We need 2,000,000 captive nuts a year for a toy that children take apart and rebuild. Each toy has 20, shut inside its mouldings.

- Pocket: 12.7 mm square and 6.3 mm deep, with an 8.4 mm hole in the seat for the screw.
- Screw: ABS, right-hand, 8 mm over the thread, 6.2 mm core, pitch 2.5 mm. The thread is 0.76 mm wide at its crest and about 1.5 mm at the core. It may come in a little off centre.
- A child tightens it with 0.3 N m, for a clamp of 64 N.
- A limb turning under the screw head drags on it with 0.10 N m. The clamped thread resists only 0.05, which leaves 0.05 to the nut. With a reserve of two, it must add about 0.1 N m, also after many rebuilds.
- Workers lay the nuts in by hand and shouldn't have to look which side is up.

Two million a year makes the thread a question of tooling. A full thread would need a core that unscrews. One turn, 345 degrees long, can be formed by two plain core pins that meet along it. It is strong enough: 64 N shears about 42 mm² at its root, or 1.5 MPa.

The nut is moulded in PA6, which slides on the ABS screw without seizing. It is 12.4 mm square and 6 mm long, so it can't turn in its pocket but floats by 0.3 mm and finds the screw's line. Both ends have the same 0.5 mm lead-in, so either side can go up.

Three ribs, each 1 mm wide, stand in the 8.5 mm bore and press on the screw's crests by 0.04 mm. They should give the 0.1 N m asked for, twice what is missing. That figure is an estimate, and how the ribs wear over many rebuilds has to be tested.

The model, in build123d:

```python
"""Nut. Its seat lies in z = 0, and its thread passes +x half way through."""

import math
from build123d import *

FRONT = Plane.XZ
PLAN = Plane.XY
THREAD_D = 8
PITCH = 2.5
NUT_W, NUT_H, NUT_BORE, NUT_ARC, NUT_CORNER, LEAD_IN = 12.4, 6, 8.5, 345, 1.2, 0.5
NUT_RIDGE = [(4.45, -0.9), (3.3, -0.44), (3.3, 0.44), (4.45, 0.9)]
DRAG_RIBS, DRAG_RIB_W, DRAG = 3, 1, 0.04  # ribs in its bore press on the screw's crests, so that a turning limb doesn't undo the screw


def inset(points, by):
    """The outline with its edges moved inward, all alike or edge by edge."""
    edges = list(zip(points, points[1:] + points[:1]))
    turn = math.copysign(1, sum(p[0] * q[1] - q[0] * p[1] for p, q in edges))
    lines = []
    for (p, q), d in zip(edges, by if isinstance(by, tuple) else [by] * len(edges)):
        a, b = turn * (p[1] - q[1]) / math.dist(p, q), turn * (q[0] - p[0]) / math.dist(p, q)
        lines.append((a, b, a * p[0] + b * p[1] + d))
    return [((c * e - b * f) / (a * e - b * d), (a * f - c * d) / (a * e - b * d)) for (a, b, c), (d, e, f) in zip(lines[-1:] + lines, lines)]


def tiers(plane, rows):
    """A flat-faced loft through (height, outline) rows."""
    rings = [[plane.from_local_coords((u, v, h)) for u, v in points] for h, points in rows]
    walls = [[a[k - 1], a[k], b[k], b[k - 1]] for a, b in zip(rings, rings[1:]) for k in range(len(a))]
    return Solid(Shell([Face(Wire.make_polygon(corners)) for corners in (rings[0], *walls, rings[-1])])).fix()


def prism(plane, points, start, end, draft=0.0):
    return tiers(plane, [(start, points), (end, inset(points, abs(end - start) * draft))])


def turned(plane, at, profile, bows=()):
    """A (radius, height) profile revolved about the plane's normal through at; the points numbered in bows lie on arcs."""
    axis = Axis(plane.from_local_coords(at), plane.z_dir)
    with BuildPart() as body:
        with BuildSketch(Plane(axis.position, x_dir=plane.y_dir, z_dir=plane.x_dir)):
            with BuildLine():
                for k, point in enumerate(profile):
                    if k in bows:
                        ThreePointArc(profile[k - 1], point, profile[k + 1])
                    elif k - 1 not in bows:
                        Line(profile[k - 1], point)
            make_face()
        revolve(axis=axis)
    return body.part


def ridge(section, turns):
    with BuildPart() as thread:
        with BuildSketch(Plane.XZ):
            Polygon(*section, align=None)
        sweep(path=Edge.make_helix(PITCH, PITCH * turns, section[0][0]), is_frenet=True)
    return thread.part


r = NUT_BORE / 2
with BuildPart() as nut:
    with BuildSketch():
        RectangleRounded(NUT_W, NUT_W, NUT_CORNER)
    extrude(amount=-NUT_H, taper=1)
    add(turned(PLAN, (0, 0), [(0, 1), (r + LEAD_IN, 1), (r + LEAD_IN, 0), (r, -LEAD_IN), (r, LEAD_IN - NUT_H), (r + LEAD_IN, -NUT_H), (r + LEAD_IN, -NUT_H - 1),
                              (0, -NUT_H - 1)]), mode=Mode.SUBTRACT)
    with Locations(Pos(0, 0, -NUT_H / 2 - PITCH * NUT_ARC / 720) * Rot(0, 0, -NUT_ARC / 2)):
        add(ridge(NUT_RIDGE, NUT_ARC / 360))
    crest = THREAD_D / 2 - DRAG
    with PolarLocations(0, DRAG_RIBS):
        add(prism(FRONT, [(r + 0.3, -LEAD_IN), (crest, -1.3), (crest, 1.3 - NUT_H), (r + 0.3, LEAD_IN - NUT_H)], -DRAG_RIB_W / 2, DRAG_RIB_W / 2))

result = nut.part
```
